The yoke joins a desk robot's neck to its nodding head. Datum: centre of the neck's shoulder; x across, y back, z up; mm.

The neck, 30 in diameter, ends in a spigot, 24 in diameter and 10.5 high, with a flat at x = 11 and M3 threads front and back at z = 5. A cable comes up its 12 mm bore. The tilt axis runs along x at y = 6, z = 21.

The head's bearings lie at x = ±18.2 to 22.2, on shoulder screws (4 × 6, M3 × 5). Its cheeks begin at x = ±17. At x = −17 to −19.2 a fork limits travel against a 5 mm round stop, 19 behind the axis.

A gear motor, 10 × 12 × 24, faces +x at x = 16.7, 28 from the axis, 65° back from vertical. Its plate's 4.2 holes are 5 nearer the axis, 12 each side. A 5 × 3 magnet faces −x at x = −16.2, 16 above the axis.

Loads: 36 N upward, 1 N·m on the stop. 3,000 a year.

The 1 N·m twist decides the material. At 19 mm radius the stop sees 53 N, and its 5 mm peg about 23 MPa at the root. Glass-filled nylon takes that, and moulding makes peg, socket and both arms in one piece.

The socket slips over the spigot with 0.08 mm clearance a side at the top, which draft opens to 0.18 near the shoulder. A matching flat, with 0.05 to 0.16 mm, sets its direction, and two M3 screws hold it, 18 N each in a lift. An 11 mm hole above, smaller than the neck's bore, keeps the cable off the metal edge.

Each arm is a 2.8 mm web with a raised rim, 5.5 mm deep overall, which is stiff without thick plastic. Hubs reach x = ±16.2, where the 6 mm shoulders put the bearings in place. They hold brass inserts, since screws cut into plastic would loosen as the head nods.

The right arm is taller and carries the motor on two bosses with centring spigots, with an opening for its body. The left arm holds magnet and peg.

The model, in CadQuery:

```python
"""Yoke. Here z is measured from the desk: the neck's shoulder, the brief's datum, lies at z = 100.5."""

import math
import cadquery as cq

TILT_Y, TILT_Z = 6, 121.5           # the head's tilt axis
DRAFT = 0.6
SMALL, LARGE = 2.2, 2.9             # thread-forming screws for boards and for structure
PILOT = {SMALL: 1.8, LARGE: 2.4}    # at the mouth
BOSS = {SMALL: 4.4, LARGE: 5.8}
NECK_D = 30
NECK_Z1 = 100.5
BORE = 12
SPIGOT_D = 24
SPIGOT_Z = 111
SPIGOT_FLAT = 11
YOKE_SCREW_Y = 14.6
YOKE_SCREW_Z = 105.5
MODULE = 0.8
PINION_TEETH = 20
WHEEL_TEETH = 50
CENTRES = MODULE * (PINION_TEETH + WHEEL_TEETH) / 2
MOTOR = (10, 12, 24)
MOTOR_OFFSET = 5
MOTOR_SPAN = 24
MOTOR_SPIGOT = (4, 0.6)
TILT_MOTOR_ANGLE = 65
ARM_X, ARM_T, ARM_RIB_X, HUB_X, MOTOR_SEAT_X = 10, 2.8, 15.5, 16.2, 16.7  # the yoke's arms
CHEEK_X = 17
CHEEK_T = 2.2
PEG_R = 19
PEG_D = 5
TILT_HOME_R = 16
BOTH = (1, -1)


def slope(length, angle=DRAFT):
    return abs(length) * math.tan(math.radians(angle))


def polar(r, angle):
    return r * math.cos(math.radians(angle)), r * math.sin(math.radians(angle))


def stud(base, direction, d, length):
    """A drafted round boss or pocket; d at the far end."""
    root = d + 2 * slope(length)
    return cq.Workplane(obj=cq.Solid.makeCone(root / 2, d / 2, length, cq.Vector(base), cq.Vector(direction)))


def hole(base, direction, d, depth):
    return cq.Workplane(obj=cq.Solid.makeCylinder(d / 2, depth, cq.Vector(base), cq.Vector(direction)))


def pilot(base, direction, screw, depth):
    """A drafted hole for a thread-forming screw."""
    return stud(base, direction, PILOT[screw] - 2 * slope(depth), depth)


def rib(plane, u0, u1, width, height):
    """A drafted block along the plane's normal, from u0 to u1 and width across at the far end."""
    s = slope(height)
    return (
        cq.Workplane(plane)
        .center((u0 + u1) / 2, 0)
        .rect(u1 - u0 + 2 * s, width + 2 * s)
        .extrude(height, taper=DRAFT)
    )


MOTOR_EARS = [(-MOTOR_OFFSET, s * MOTOR_SPAN / 2) for s in BOTH]
TILT_MAGNET = (5, 3)


def up_the_arm(along, beside=0.0):
    """(y, z) of a spot on the yoke's motor arm, from the tilt axis."""
    c, s = polar(1, TILT_MOTOR_ANGLE)
    return TILT_Y + along * s + beside * c, TILT_Z + along * c - beside * s


LEAN = (0, *polar(1, 90 - TILT_MOTOR_ANGLE))
TILT_MOTOR = cq.Plane(origin=(MOTOR_SEAT_X, *up_the_arm(CENTRES)), xDir=LEAN, normal=(-1, 0, 0))
TILT_MOTOR_SCREWS = [up_the_arm(CENTRES + along, beside) for along, beside in MOTOR_EARS]
YOKE_TOP = SPIGOT_Z + 2.4


def yoke_arm(side):
    """The outline of the motor arm (1) or of the one with magnet and stop peg, in the plane YZ."""
    points = [(-9, YOKE_TOP - 1), (14.5, YOKE_TOP - 1)]
    end, wide = CENTRES - 0.5, MOTOR_SPAN / 2 + 4.4
    if side > 0:
        points += [up_the_arm(a, b) for a, b in ((19.5, wide), (end, wide), (end, -wide), (18, -wide))]
        points += [(TILT_Y - 8, TILT_Z + 8)]
    else:
        points += [
            (TILT_Y + y, TILT_Z + z)
            for y, z in ((PEG_R + 4, -4), (PEG_R + 4, 4), (4, TILT_HOME_R + 5), (-5, TILT_HOME_R + 5))
        ]
    wire = cq.Wire.makePolygon([cq.Vector(0, y, z) for y, z in points], close=True)
    return wire.fillet2D(3, [v for v in wire.Vertices() if v.Center().z > YOKE_TOP])


r, bore, depth = NECK_D / 2, SPIGOT_D / 2 + 0.08, ARM_RIB_X - ARM_X


def arm_with_hub(side):
    outline, out, back = yoke_arm(side), (side, 0, 0), (-side, 0, 0)
    arm = (
        cq.Workplane("YZ").add(outline).toPending()
        .extrude(side * depth, taper=1)
        .translate((side * ARM_X, 0, 0))
    )
    pocket = (
        cq.Workplane("YZ").add(outline).toPending()
        .offset2D(-1.9)
        .extrude(side * (depth - ARM_T))
        .translate((side * (ARM_X + ARM_T), 0, 0))
    )
    return (
        arm.cut(pocket)
        .union(stud((side * ARM_X, TILT_Y, TILT_Z), out, 8, HUB_X - ARM_X))
        .cut(hole((side * HUB_X, TILT_Y, TILT_Z), back, 4, 4))  # for an M3 heat-set insert
        .cut(hole((side * ARM_X, TILT_Y, TILT_Z), out, 3.2, 3))
    )


yoke = arm_with_hub(1).union(arm_with_hub(-1))

for spot in TILT_MOTOR_SCREWS:
    yoke = yoke.union(stud((ARM_X, *spot), (1, 0, 0), BOSS[LARGE], MOTOR_SEAT_X - ARM_X))
    yoke = yoke.union(stud((MOTOR_SEAT_X, *spot), (1, 0, 0), *MOTOR_SPIGOT))
yoke = yoke.cut(
    rib(TILT_MOTOR, -MOTOR[0] / 2 - 0.6, 10, MOTOR[1] + 1.2, MOTOR_SEAT_X - ARM_X + 1)
)  # passes the motor

peg = (TILT_Y + PEG_R, TILT_Z)
yoke = yoke.union(stud((-ARM_X, *peg), (-1, 0, 0), PEG_D - 0.05, CHEEK_X + CHEEK_T - ARM_X))
yoke = yoke.cut(stud((-CHEEK_X - CHEEK_T, *peg), (1, 0, 0), 1.8, CHEEK_X + CHEEK_T - ARM_X - 2))

for spot in TILT_MOTOR_SCREWS:
    yoke = yoke.cut(
        pilot((MOTOR_SEAT_X + MOTOR_SPIGOT[1], *spot), (-1, 0, 0), LARGE, MOTOR_SEAT_X + MOTOR_SPIGOT[1] - ARM_X)
    )

magnet = (TILT_Y, TILT_Z + TILT_HOME_R)
yoke = yoke.union(stud((-ARM_X, *magnet), (-1, 0, 0), TILT_MAGNET[0] + 2.6, HUB_X - ARM_X))
yoke = yoke.cut(hole((-HUB_X, *magnet), (1, 0, 0), TILT_MAGNET[0] + 0.2, TILT_MAGNET[1]))

above = cq.Plane(origin=(0, 0, 200), xDir=(1, 0, 0), normal=(0, 0, -1))
yoke = yoke.cut(rib(above, -ARM_X, ARM_X, 120, 200 - YOKE_TOP))

plate = (
    cq.Workplane("XY", origin=(0, 0, SPIGOT_Z))
    .rect(2 * ARM_RIB_X, 2 * r + 0.6)
    .extrude(YOKE_TOP - SPIGOT_Z)
    .edges("|Z")
    .fillet(3)
)
yoke = yoke.union(plate)
yoke = yoke.union(stud((0, 0, SPIGOT_Z), (0, 0, -1), 2 * r, SPIGOT_Z - NECK_Z1))
for side in BOTH:
    yoke = yoke.cut(hole((0, side * YOKE_SCREW_Y, YOKE_SCREW_Z), (0, side, 0), 6.2, 1))

# the socket, with the flat that clocks it
socket = (
    cq.Workplane("XZ")
    .polyline([
        (0, NECK_Z1),
        (bore + 0.6, NECK_Z1),
        (bore + 0.1, NECK_Z1 + 0.5),
        (bore, SPIGOT_Z),
        (0, SPIGOT_Z),
    ])
    .close()
    .revolve(360, (0, 0, 0), (0, 1, 0))
)
socket_top = cq.Plane(origin=(0, 0, SPIGOT_Z), xDir=(1, 0, 0), normal=(0, 0, -1))
socket = socket.cut(rib(socket_top, SPIGOT_FLAT + 0.16, 20, 18, SPIGOT_Z - NECK_Z1))
yoke = yoke.cut(socket)

yoke = yoke.cut(hole((0, -r - 1, YOKE_SCREW_Z), (0, 1, 0), 3.4, 2 * r + 2))
yoke = yoke.cut(hole((0, 0, SPIGOT_Z), (0, 0, 1), BORE - 1, 3))  # keeps the cable off the neck's metal edge

result = yoke
```
